A gantry's bridge pulls an energy chain along beside it, and this part links the two. It stands on the flat top of a bridge tube 60 mm wide, on two M5 threads 30 mm apart across the machine. Measured from the outer thread, the chain's end bracket has its own M5 threads 187 and 243 mm further out, and its top face is 148 mm above the tube. The chain is 90 mm wide and pulls with up to 30 N, along the travel or down. Five a year, indoors.

A foot, an upright and an arm over the chain can all come from one strip, so this is a Z-shaped bracket, laser cut from 4 mm S235 and folded twice. The strip is 50 mm wide and stays within the tube's top. There are no welds.

The upright stands 25 mm outside the outer foot screw. From there the arm runs 235 mm, to the chain's outer edge, and the bracket hangs under it. A downward pull of 30 N at 190 mm bends the arm with 5.7 N m; the 50 x 4 mm section sees 43 MPa. Arm and upright together give about 4 mm, which a chain doesn't mind. Along the travel the upright bends over its 50 mm width, its stiff way, but it also twists, by about 2 mm at the chain.

All four holes are 5.5 mm for M5. The part is powder coated.

The part in CadQuery (millimetres):

```python
"""Tow arm. Its origin is on the tube's top, in the middle of the upright's thickness, 25 outside the outer foot screw; the chain lies toward -x."""

import cadquery as cq

TUBE_H = 100
BEAM_Z = 2030
BEAM_TOP = BEAM_Z + TUBE_H
PAD_T = 8
BED_T = 4
RAIL_Z = BEAM_TOP + PAD_T + BED_T
BLOCK_H = 30
END_PLATE_T = 28
END_PLATE_Z = RAIL_Z + BLOCK_H
BRIDGE_Z = END_PLATE_Z + END_PLATE_T
BRIDGE_TUBE = 60
BRIDGE_TOP, BRIDGE_Y = BRIDGE_Z + BRIDGE_TUBE, (510, 710, 870)
TOW_X, TOW_T, TOW_SCREW_X = -505, 4, (-480, -450)
LINK = 50
LINK_W = 90
ANCHOR_H = 19
ANCHOR_PITCH = 56
CHAIN_X = -695
CHAIN_TOWED = (BRIDGE_Y[1] - LINK, 2389)
THREAD = {4: (0.7, 4.5, 8, 7, 3, 7, 3.2), 5: (0.8, 5.5, 9.5, 8.5, 4, 8, 4.7), 6: (1, 6.6, 11, 10, 5, 10, 5.2),
          8: (1.25, 9, 14, 13, 6, 13, 6.8), 10: (1.5, 11, 18, 16, 8, 16, 8.4)}
CLEAR = {d: row[1] for d, row in THREAD.items()}


def pair(pitch, middle=0):
    return (middle - pitch / 2, middle + pitch / 2)


def folded(points, bends, width):
    """Sheet with the given (x, z) outline, centred on y = 0, its corners rounded by the bends (x, z, radius)."""
    sheet = cq.Workplane("XZ").polyline(points).close().extrude(width / 2, both=True)
    for x, z, radius in bends:
        sheet = sheet.edges("|Y").edges(cq.selectors.NearestToPointSelector((x, 0, z))).fillet(radius)
    return sheet


top = CHAIN_TOWED[1] + ANCHOR_H + TOW_T / 2 - BRIDGE_TOP
half = TOW_T / 2
end = CHAIN_X - LINK_W / 2 - TOW_X

part = folded(
    [(70, 0), (-half, 0), (-half, top - half), (end, top - half),
     (end, top + half), (half, top + half), (half, TOW_T), (70, TOW_T)],
    [(half, TOW_T, TOW_T), (-half, 0, 2 * TOW_T),
     (-half, top - half, TOW_T), (half, top + half, 2 * TOW_T)],
    50,
)

screws = [(x - TOW_X, 0) for x in TOW_SCREW_X + pair(ANCHOR_PITCH, CHAIN_X)]
result = (
    part.copyWorkplane(cq.Workplane("XY", origin=(0, 0, top + half)))
    .pushPoints(screws)
    .hole(CLEAR[5])
)
```
